Please design the piece that keeps a toy car's loose card wheel on its hub. A child pushes it on with the fingers, and it must not work off while driving.

With z in mm from the wheel's outer face: the hub's shank is a cross with a 3.8 core and arms 1.2 wide, 7.5 from tip to tip. At z 1.45 the arms' ends step out to barbs, 8.2 over their tips, which slope inward again from z 1.7 to the arms' end at z 2.5. The wheel is 24.5 across with a cross-shaped hole of 8.5 span, which must be covered.

The wheel turns at 425 rpm indoors and puts little thrust on this piece. We need 80,000 a year.

It has to grow by nearly a millimetre to pass the barbs and then close behind them, so it is soft: a TPE moulding. A hard ring would need springs or slots to do the same.

The hole is a cross 0.2 smaller than the shank, 7.3 in span with arms 1.0 wide, so it grips all round. On the wheel side a tapered lead-in 0.26 deep helps the child find the arms.

At 11 across it covers the wheel's 8.5 hole and bears on sound card outside it. The rim is 1.7 thick, for the fingers. The outer face is dished by 0.25, which leaves 1.45 in the middle, the exact room under the barbs, so the stack has no slack. The rim's outer edge is rounded by 0.5. A two-plate mould forms it, parted where the lead-in ends.

CAD program (CadQuery, mm):

```python
"""Wheel washer. Soft: it stretches over the barbs and grips the cross behind them."""

import cadquery as cq

CROSS_SPAN = 8.2
CROSS_ARM = 1.2
CROSS_CORE = 3.8
CROSS_BARB = 0.35
WASHER_GRIP = 0.2
WASHER_D, WASHER_T, WASHER_RIM, WASHER_DISH = 11, 1.7, 0.9, 0.25


def cross(grow=0, span=CROSS_SPAN):
    """Section of a hub's cross, wider by grow."""
    return (
        cq.Sketch()
        .circle((CROSS_CORE + grow) / 2)
        .rect(span + grow, CROSS_ARM + grow)
        .rect(CROSS_ARM + grow, span + grow)
        .clean()
    )


span = CROSS_SPAN - 2 * CROSS_BARB
rim, dish = WASHER_D / 2, WASHER_T - WASHER_DISH
section = (
    cq.Sketch()
    .polygon([
        (0, 0),
        (rim, 0),
        (rim, WASHER_T),
        (rim - WASHER_RIM + 0.2, WASHER_T),
        (rim - WASHER_RIM - 0.4, dish),
        (0, dish),
        (0, 0),
    ])
    .vertices("not (<X or <Y)")
    .fillet(0.5)
)
washer = (
    cq.Workplane("XZ")
    .placeSketch(section)
    .revolve(360, (0, 0), (0, 1))
    .cut(cq.Workplane("XY").placeSketch(cross(-WASHER_GRIP, span)).extrude(WASHER_T))
    .cut(cq.Workplane("XY").placeSketch(cross(0.36 - WASHER_GRIP, span)).extrude(0.3, taper=35))  # lead-in
)

result = washer
```
